- Keeps fingers out of a cabinet fan when a service panel is off and the fan still runs.
- It covers the fan's intake side, inside the cabinet.
- Fan, measured from its axis: frame 120 mm square, 25 deep, corner radius 5; four 4.5 mm holes on a 105 mm square right through it. The opening is 116 mm across, and the hub 46.
- The rotor's hub lies only 1 mm below the frame's face.
- The fan has a 4 W motor, so the guard must leave at least half of the ring between hub and rim open.
- Dry, filter-less room air.
- 200 a year.

With the hub 1 mm away, the guard has to be flat and must not bulge inward. A laser-cut blank of 1.2 mm galvanised sheet does that without any folding, and 200 a year don't pay for a stamping tool.

Its outline is the fan's own, 120 mm square with 5 mm corners. The four 4.5 mm holes match, so the fan's screws hold it as well.

The openings are arcs 4 mm wide, too narrow for a finger. Six rings of them, from a radius of 55 down to 20 mm, follow the path of the air. The webs between rings are 3 mm, and six spokes of the same width tie them together. The innermost ring lies over the hub. The other five open about 4,700 mm² of the 8,900 mm² between hub and rim, or 53%. The middle stays closed, since there is only the motor behind it.

The blank is tumbled, so that no sharp edges meet a hand.

The part in build123d (millimetres):

```python
"""Fan guard. Keeps fingers from the fan while a side panel is off."""

import math
from build123d import *

HANGING = (Align.CENTER, Align.CENTER, Align.MAX)


def grid(xs, ys):
    return [(x, y) for x in xs for y in ys]


def corners(x, y):
    return grid((-x, x), (-y, y))


CLEAR = {2.5: 2.9, 3: 3.4, 4: 4.5, 5: 5.5, 6: 6.6}  # ISO 273
SHEET = 1.2
VENT_W = 4
GRILLE_WEB, GRILLE_SPOKES = 3, 6
FAN = 120
FAN_PITCH = 105
FAN_R = 5


def spots(place, points, z=0):
    return [place * Pos(x, y, z) for x, y in points]


def holes(place, points, d, depth):
    """Holes that go in against the z of place."""
    with Locations(*spots(place, points)):
        Cylinder(d / 2, depth, align=HANGING, mode=Mode.SUBTRACT)


def grille(place, fan, depth):
    """Rings of slots before a fan of that size, from its rim to its hub."""
    pitch = VENT_W + GRILLE_WEB
    with BuildSketch(Plane(place)) as cut:
        for r in range((fan - VENT_W) // 2 - GRILLE_WEB, fan // 7, -pitch):
            end = 180 / GRILLE_SPOKES - math.degrees(pitch / 2 / r)
            with PolarLocations(0, GRILLE_SPOKES):
                SlotArc(Edge.make_circle(r, start_angle=-end, end_angle=end), VENT_W)
    extrude(cut.sketch, amount=-depth, mode=Mode.SUBTRACT)


with BuildPart() as guard:
    with BuildSketch():
        RectangleRounded(FAN, FAN, FAN_R)
    extrude(amount=-SHEET)
    grille(Pos(), FAN, SHEET)
    holes(Pos(), corners(FAN_PITCH / 2, FAN_PITCH / 2), CLEAR[4], SHEET)

result = guard.part
```
